A 50 kg lead shield lies on its side, with its axis 122 mm above an aluminium bed, and needs a support at each end.

Datum: on the bed, under the shield's axis, in the plane of the end plate's inner face; x points away from the shield's middle, z up. The end plate is a steel disc of 180 mm that begins at x = 0. The case behind it is about 150 mm across at x = −6 and swells to 200 mm at x = −55, so only 22 mm is left under it there.

The bed has clearance holes for M6 screws from below at x = −34, y = ±101. Trays stand at y = ±114.

The front support is the worst loaded: half the shield, plus 9 kg that overhangs in front, make about 450 N. Dry, inside covers. 80 a year.

An angle of 6 mm S235 does it, laser cut and folded once: the foot points inward under the case, and the wall lies flat against the back of the end plate. It welds to the disc's edge along an arc of about 217 mm, so 450 N hardly loads the seam.

The wall is 90 mm high. A 158 mm circle about the shield's axis is cut out of it, which clears the case by about 4 mm and still leaves 11 mm of overlap with the disc for the weld.

The foot is 50 mm long and 224 mm wide, 2 mm short of the trays at each side. With the load in the wall and the screws 31 mm further in, the bend sees at most 14 N m, or 10 MPa.

No spanner gets in under the belly, so the foot itself has the M6 threads and the screws come from below. They are tapped after folding, and masked when the welded shield is painted.

The part in build123d (millimetres):

```python
"""Shield leg."""

import math
from build123d import *

AXIS_Z = 975  # the shield's axis over the floor
BRACKET_T, BRACKET_R = 2, 2
BED_Z = 838
BED_T = 15
BED_TOP = BED_Z + BED_T
SHIELD_END_D = 180
LEG, LEG_T, LEG_R, LEG_W, LEG_BOLT = [(-50, 0), (0, 0), (0, 90)], 6, 6, 224, (-34, 101)
DOWN = (Align.CENTER, Align.CENTER, Align.MAX)
SIDES = (1, -1)


def outline(corners, inset=0.0):
    """The face inside corners (x, y, radius), which run counter-clockwise, drawn in by inset."""
    points, edges, arcs = [Vector(c[0], c[1]) for c in corners], [], []
    for k, (p, c) in enumerate(zip(points, corners)):
        a, b = (p - points[k - 1]).normalized(), (points[(k + 1) % len(points)] - p).normalized()
        turn = math.atan2(a.cross(b).Z, a.dot(b))
        left = Vector(-a.Y - b.Y, a.X + b.X).normalized()
        p = p + left * (inset / math.cos(turn / 2))
        r = c[2] - math.copysign(1, turn) * inset if len(c) > 2 and c[2] else 0
        run = r * abs(math.tan(turn / 2))
        arcs.append((p - a * run, p + left * math.copysign(r / math.cos(turn / 2) - r, turn), p + b * run))
    for k, (start, middle, end) in enumerate(arcs):
        if (start - arcs[k - 1][2]).length > 1e-6:
            edges.append(Edge.make_line(arcs[k - 1][2], start))
        if (end - start).length > 1e-6:
            edges.append(Edge.make_three_point_arc(start, middle, end))
    return Face(Wire(edges))


def on(points, z, turn=(0, 0, 0)):
    return [Location((x, y, z), turn) for x, y in points]


def drilled(places, d, depth):
    with Locations(*places):
        Cylinder(d / 2, depth, align=DOWN, mode=Mode.SUBTRACT)


def folded(path, width, t=BRACKET_T, r=BRACKET_R):
    """A strip bent along a path in the XZ plane; the metal lies to the left of the path."""
    ways = [(Vector(*b) - Vector(*a)).normalized() for a, b in zip(path, path[1:])]
    near, far = [], []
    for point, a, b in zip(path, [ways[0], *ways], [*ways, ways[-1]]):
        turn = a.cross(b).Z
        left = Vector(-a.Y - b.Y, a.X + b.X) * (t / (1 + a.dot(b)))
        near.append((*point, r + t * (turn > 0) if turn else 0))
        far.append((point[0] + left.X, point[1] + left.Y, r + t * (turn < 0) if turn else 0))
    extrude(Plane.XZ * outline(near + far[::-1]), width / 2, both=True)


with BuildPart() as leg:
    folded(LEG, LEG_W, LEG_T, LEG_R)
    drilled([Location((1, 0, AXIS_Z - BED_TOP), (0, 90, 0))], SHIELD_END_D - 22, LEG_T + 2)
    drilled(on([(LEG_BOLT[0], side * LEG_BOLT[1]) for side in SIDES], LEG_T), 6, LEG_T)

result = leg.part
```
